Two long rails under a test rig's deck must be held parallel and square. This part ties them together at one end.

- It fits between the rails' inner faces, 320 mm apart.
- The rails are 40 x 40 mm slotted section. At mid-height each has an 8 mm slot with lips 4.5 mm thick. An M8 x 20 button-head screw sits behind the lips and points at the centre of this part's end.
- The deck rests on rails and part alike, so their tops must be level. Two M6 deck screws come down on its centreline, 100 mm either side of its middle.
- It shares a 105 N push along the rails that reverses at 2 Hz.
- Dry indoor use; two needed a year.

The top must lie level with 40 mm rails and accept deck screws from above, so the part is cut from the same kind of stock: 40 x 40 mm slotted 6063-T6, sawn to 320 mm. The saw cut matters more than anything else here, since the two end faces set the rails' spacing and squareness.

The section has a 6.8 mm core along its centre, which is the tapping size for M8. Each end is therefore tapped straight into the core, 20 mm deep, with no drilling. Of the screw's 20 mm, the rail's lip takes 4.5, which leaves 15.5 mm in the thread, nearly twice its diameter.

The deck screws find sliding nuts in the upper slot, so their 200 mm pitch needs no holes in this part.

The model, in build123d:

```python
"""Cross member."""

from build123d import *

SIDES = (1, -1)
HANGS = (Align.CENTER, Align.CENTER, Align.MAX)
PROFILE, PROFILE_CORNER, PROFILE_CORE, PROFILE_VOID = 40, 4, 6.8, 5.5
SLOT_OPEN, SLOT_LIP, SLOT_DEPTH, SLOT_WIDE, SLOT_FLOOR = 8.2, 4.5, 12.2, 20, 9
DECK_W = 400
CROSS_L = DECK_W - 2 * PROFILE
CROSS_THREAD = 20


def facing(points, out):
    return Locations(*[Plane(origin=p, z_dir=out) for p in points])


def holes(points, out, d, depth):
    """Holes into a face that looks toward out."""
    with facing(points, out):
        Cylinder(d / 2, depth, align=HANGS, mode=Mode.SUBTRACT)


def frame_section():
    face, lip, floor = PROFILE / 2, PROFILE / 2 - SLOT_LIP, PROFILE / 2 - SLOT_DEPTH
    half = [(face, SLOT_OPEN / 2), (lip, SLOT_OPEN / 2), (lip, SLOT_WIDE / 2),
            (floor + (SLOT_WIDE - SLOT_FLOOR) / 2, SLOT_WIDE / 2), (floor, SLOT_FLOOR / 2)]
    with BuildSketch(Plane.YZ) as section:
        RectangleRounded(PROFILE, PROFILE, PROFILE_CORNER)
        with PolarLocations(0, 4):
            Polygon(*half, *[(u, -v) for u, v in half[::-1]], align=None, mode=Mode.SUBTRACT)
        with GridLocations(PROFILE - 10, PROFILE - 10, 2, 2):
            RectangleRounded(PROFILE_VOID, PROFILE_VOID, 1.5, mode=Mode.SUBTRACT)
        Circle(PROFILE_CORE / 2, mode=Mode.SUBTRACT)
    return section.sketch


with BuildPart() as member:
    extrude(frame_section(), amount=CROSS_L / 2, both=True)
    for s in SIDES:
        holes([(s * CROSS_L / 2, 0, 0)], (s, 0, 0), 8, CROSS_THREAD)

result = member.part
```
